- Upper deck of a folding quadcopter: it carries the battery and half of each arm's bending couple. 120 a year.
- Datum: frame centre, nose toward -y.
- Four hinge blocks, 53 mm wide, lie under it on the diagonals, from 121 to 157 mm out; the arms' flanges reach 163 mm and are to be covered.
- M3 bolts at each block, as distance out and anticlockwise offset: (127, ±22), (152, 22), (157, -20.5).
- M3 screws at x = ±89 and at y = ±89, each at offsets -52, 0 and 52.
- Battery rails, 104 mm long: M3 at x = ±65, y = -45, 0, 45.
- Antenna post, foot 10 mm across: M3 at (103, 0).
- Loads: 152 N in plane along each diagonal; 100 N up on each rail, with a stiff pack 100 mm wide pressing down between them.
- The shop's router takes neither carbon nor glass laminate.

The in-plane load is easy for thin sheet; the straps are what work it hard. I choose 1.5 mm phenolic laminate, which this router can cut.

A lobe 54 mm wide covers each block with 0.5 mm to spare on each side. Across its two inner bolt holes 47 mm is left: 152 N / (47 x 1.5) = 2.2 MPa.

The stiff pack presses at its edges, 15 mm inside the rails. Over the rails' 104 mm that is 100 N x 15 mm / 39 mm3 = 38 MPa, against about 50 that phenolic bears lastingly. A soft pack would press nearer the middle and bend the plate more.

The front and rear edges lie 96 mm from the centre, and 25 mm radii run them into the lobes. Side tabs reach x = ±108, just enough for the antenna post's foot. All 35 holes are 3.4 mm, so one drill makes them.

CAD program (build123d, mm):

```python
"""Top plate."""

from math import cos, radians, sin
from build123d import *

PLATE_T = 1.5
ARM_ANGLES = (45, 135, 225, 315)    # the nose points to -y
M3_CLEAR = 3.4
HINGE_R = 157                       # centre of the frame to the hinge face
BLOCK_HALF = 26.5
PIVOT = (0, -20.5)
BLOCK_BOLTS = ((-30, -22), (-30, 22), (-5, 22))
BLOCK_PEGS = ((-33, -12), (-3, 10))
KNUCKLE_R = 6
FLANGE_T = KNUCKLE_R
ROOT_R = HINGE_R + FLANGE_T
PLATE_HALF, WAIST_R = 96, 25
LOBE_END, LOBE_HALF, LOBE_R = ROOT_R + 0.5, BLOCK_HALF + 0.5, 5
TAB_END, TAB_HALF, TAB_R, TAB_NOTCH_R = 108, 51, 8, 4
ROW_AT, ROW_PITCH = 89, 52          # three screws along each side
RAIL_X = 65
RAIL_SCREW_Y = (-45, 0, 45)         # a screw on each side of each strap
ANTENNA_AT = (103, 0)


def turned(x, y, angle):
    a = radians(angle)
    return x * cos(a) - y * sin(a), x * sin(a) + y * cos(a)


ROW = (-ROW_PITCH, 0, ROW_PITCH)
NOSE_SCREWS = [(x, -ROW_AT) for x in ROW]
BRACE_SCREWS = [(ROW_AT, 0), (-ROW_AT, 0)]
BODY_BOSSES = [(a, y) for a in (0, 90, 180) for y in ROW if y or a == 90]   # the middle screw of each side goes into a leg's brace
BODY_SCREWS_TOP = [turned(ROW_AT, y, a) for a, y in BODY_BOSSES]
CORNER_BOLTS, CORNER_PEGS = ([(HINGE_R + x, y) for x, y in places] for places in (BLOCK_BOLTS, BLOCK_PEGS))
CORNER_PIVOT = (HINGE_R + PIVOT[0], PIVOT[1])
LOBE_BOLTS, LOBE_PEGS, LOBE_PIVOTS = ([turned(x, y, a) for a in ARM_ANGLES for x, y in places] for places in (CORNER_BOLTS, CORNER_PEGS, [CORNER_PIVOT]))
RAIL_SCREWS = [(x, y) for x in (-RAIL_X, RAIL_X) for y in RAIL_SCREW_Y]
TOP_PLATE_HOLES = [*NOSE_SCREWS, *BODY_SCREWS_TOP, *BRACE_SCREWS, *RAIL_SCREWS, ANTENNA_AT]

with BuildPart() as plate:
    with BuildSketch() as outline:
        Rectangle(2 * RAIL_X, 2 * PLATE_HALF)
        RectangleRounded(2 * TAB_END, 2 * TAB_HALF, TAB_R)
        for angle in ARM_ANGLES[:2]:
            RectangleRounded(2 * LOBE_END, 2 * LOBE_HALF, LOBE_R, rotation=angle)
        fillet([v for v in outline.vertices() if abs(abs(v.Y) - PLATE_HALF) < 0.01 and abs(v.X) < PLATE_HALF], WAIST_R)
        fillet([v for v in outline.vertices() if abs(abs(v.Y) - TAB_HALF) < 0.01 and abs(v.X) < PLATE_HALF], TAB_NOTCH_R)
    extrude(amount=PLATE_T)
    with Locations(*LOBE_BOLTS, *LOBE_PIVOTS, *TOP_PLATE_HOLES):
        Hole(M3_CLEAR / 2)

result = plate.part
```
